- Part of a spray drone's tank: the drain at the bottom of the sump, where a cap with the suction fitting screws on.
- Datum: the sump's flat underside, about 42 mm across; heights are measured downward from it.
- Tank: HDPE, 3 mm wall, with a 30 mm hole.
- Cap: female M39 x 2, thread from 0.7 to 8.7 mm. Its inner face is at 11.7 mm, with a 2 mm flat rubber gasket, 24 to 36 mm across.
- Strainer: a thimble 23.6 mm across that stands up into the tank. Its rim, 27 mm across and 1 mm thick, must be held by the cap and lift out for cleaning.
- Only the liquid's own head and the pump's slight suction act here.
- Spray chemicals inside. 300 needed a year.

The outlet has to seal, hold the strainer and come apart for cleaning. The tank's mould can't form its thread, so the neck is turned from 40 mm HDPE rod and spin-welded to the sump.

At 10 mm long it presses 0.3 mm into the gasket. It must have that length after welding, and the weld takes about 1 mm: with no stock to melt, the neck would end up 9 mm long and barely touch the gasket even with the cap screwed down onto the sump. So the shoulder lies 11 mm from the mouth, and the overall length is 13 mm. The neck is welded down to a stop at 10 mm, and the flash round its foot is trimmed off, as the cap sits only 0.7 mm from the sump. A 29.8 mm pilot fills the tank's wall and centres the neck. Around it the weld ring is about 4.5 mm wide, and the M39 thread stays within the sump's flat.

The bore is 24 mm, so the thimble slides through. A recess in the end, 27.2 mm across and 1 mm deep, takes the strainer's rim flush. One flat gasket then covers both rim and neck: it holds the strainer and seals on the 4.4 mm land outside it.

CAD program (CadQuery, mm):

```python
"""Outlet neck."""

import cadquery as cq

TANK_WALL = 3
OUTLET_THREAD = 39
OUTLET_BORE = 24
OUTLET_HOLE = 30
OUTLET_H = 10  # once welded
WELD_STOCK = 1  # melts as the neck is spun down to its stop
STRAINER_RIM = (27, 1)


def about_z(profile):
    """The round piece with the half section (radius, z)."""
    return cq.Workplane("XZ").polyline(profile).close().revolve(360, (0, 0, 0), (0, 1, 0))


def neck_profile(thread, bore, hole, height):
    """A spin-welded neck from its mouth: the chamfer, the thread, the weld's stock, and the pilot that enters the tank's wall."""
    r, pilot = thread / 2, hole / 2 - 0.1
    return [(bore / 2, height), (r - 1.5, height), (r, height - 1.5), (r, -WELD_STOCK), (pilot, -WELD_STOCK), (pilot, -TANK_WALL), (bore / 2, -TANK_WALL)]


neck = (
    about_z(neck_profile(OUTLET_THREAD, OUTLET_BORE, OUTLET_HOLE, OUTLET_H))
    .faces(">Z")
    .workplane(origin=(0, 0, 0))
    .hole(STRAINER_RIM[0] + 0.2, STRAINER_RIM[1])
)

result = neck
```
